- Pressure plate of a slip clutch that protects a worm gear from shock. The worm wheel is gripped between this plate and a fixed flange.
- Datum: the wheel's middle plane. The fixed flange's face is at z = -12.
- Worm wheel: bronze, 24 mm wide, bore 66 mm. It needs a bearing to turn on when the clutch slips.
- Sleeve through the middle: 50 mm, with a key 8 × 7 × 28 from z = -11 to 17.
- Disc spring 100 × 51 × 5, fitted height 6.1 mm, presses with its outer rim. An 11 mm nut follows, on a thread from z = 22 to 38.9.
- The worm, 35 mm over its threads, crosses 65 mm from the axis.
- Slips at 320 N m, half of it through this plate.
- Greased. 25 a year.

One piece does two jobs: a flange grips the wheel, and a hub of 65.96 mm carries it while it slips. The hub ends at z = -11, 1 mm short of the fixed flange, so all the spring's force passes through the wheel.

The flange is 100 mm across, as wide as the spring, and clears the worm by about 2 mm. It is 6 mm thick, which puts the nut well onto its thread. The corner under the spring stays sharp, because the spring's rim bears right at the edge.

The key takes 160 / 0.025 = 6.4 kN. On 3 × 20 mm that is 107 MPa, easy for tempered 42CrMo4. The bore has 0.1 mm of clearance, so the plate slides as the nut is drawn up.

It is turned from tempered bar and then broached, with no heat treatment afterwards to warp the faces.

CAD program (FreeCAD, mm):

```python
"""Clutch plate. Slides on its key; the wheel rides on its hub, and the disc spring presses it on."""

import FreeCAD as App
import Part
from FreeCAD import Vector

CLUTCH = dict(d=100, t=6, seat=50, hub=66, key=(8, 7, 28))  # slips at about 320 N m
LARGE = dict(wheel_w=24)
KEYWAY = {8: (4, 3.3)}  # DIN 6885: depth in shaft and hub
LEAD_IN = 0.5
FIT = 0.04

CLUTCH_FACE = LARGE["wheel_w"] / 2 + CLUTCH["t"]

bore, half = CLUTCH["seat"] + 2.5 * FIT, LARGE["wheel_w"] / 2
r_bore = bore / 2
r_hub = (CLUTCH["hub"] - FIT) / 2
r_plate = CLUTCH["d"] / 2

# The half section through corners (radius, z). Square outside corners get a lead-in chamfer, except at the clutch face's rim.
section = [
    (r_bore, 1 - half + LEAD_IN),
    (r_bore + LEAD_IN, 1 - half),
    (r_hub - LEAD_IN, 1 - half),
    (r_hub, 1 - half + LEAD_IN),
    (r_hub, half),
    (r_plate - LEAD_IN, half),
    (r_plate, half + LEAD_IN),
    (r_plate, CLUTCH_FACE),
    (r_bore + LEAD_IN, CLUTCH_FACE),
    (r_bore, CLUTCH_FACE - LEAD_IN),
]
points = [Vector(r, 0, z) for r, z in section]
profile = Part.Face(Part.makePolygon(points + points[:1]))
plate = profile.revolve(Vector(0, 0, 0), Vector(0, 0, 1), 360)

key_w = CLUTCH["key"][0]
hub_keyway = Part.makeBox(
    CLUTCH["seat"] / 2 + KEYWAY[key_w][1], key_w, CLUTCH_FACE + half,
    Vector(0, -key_w / 2, -half))

result = plate.cut(hub_keyway)
Part.show(result)
```
